Sound should reach a camera's microphone only through the small hole in its front, not from the motor inside the same housing. Design the seal between the two.

From the face of the microphone's board, in mm: the capsule is 4 across, its metal top is at 1.7 and its felt at 1.9. The housing's inner face is at 2.8, with a hole of 3 through to 4.3. There a tape and a window follow, each with a hole of about 1.4 on the same axis. Screws pull the board against the housing, but its distance can vary by 0.1 or so. Keep within 5.6 across. The seal goes on the capsule by hand before the board is fitted, and must stay on when the board is turned over. Quantity: 60,000 a year, indoors, for years of steady squeeze.

A seal that is squeezed for years and must take up 0.1 mm of scatter calls for a soft material that takes little set. That is silicone, pressed in a mould.

The body is 5.2 mm across and 3.25 mm high, in a space of 2.8 mm. The housing thus squeezes it by 0.45 mm, a seventh of its height. If the board sits 0.1 mm too far back, 0.35 mm is left and it still seals.

The pocket for the capsule is 3.75 mm, against the capsule's 4 mm. The rubber stretches over it, seals round its side and stays on when the board is turned over.

A nose of 2.8 mm fills most of the 3 mm hole. A 1.4 mm channel runs through it in line with the window's hole, so sound has a straight way in. The mould parts at the open end, which keeps flash off the face that seals.

CAD program (CadQuery, mm):

```python
"""Microphone boot. Seals the capsule to the housing, which squeezes it by a seventh.
Drawn unsqueezed; the face of the microphone's board is at z = 12, and z points to the window."""

import cadquery as cq

FACE_Z = 17.5
WINDOW_T = 1
TAPE_T = 0.2
SEAT_Z = FACE_Z - WINDOW_T - TAPE_T
INNER_Z = SEAT_Z - 1.5  # inside of the front wall
MIC_D = 1.4
BOOT_D, BOOT_NOSE_D = 5.2, 2.8
LED_BOARD_Z, SMALL_BOARD_T = 11, 1

foot = LED_BOARD_Z + SMALL_BOARD_T
shoulder = INNER_Z + 0.45

boot = (
    cq.Workplane("XY", origin=(0, 0, foot))
    .circle(BOOT_D / 2)
    .extrude(shoulder - foot)
    .faces(">Z")
    .workplane()
    .circle(BOOT_NOSE_D / 2)
    .extrude(SEAT_Z - shoulder)
    .faces("<Z")
    .workplane()
    .cboreHole(MIC_D, 3.75, 1.9)
)

result = boot
```
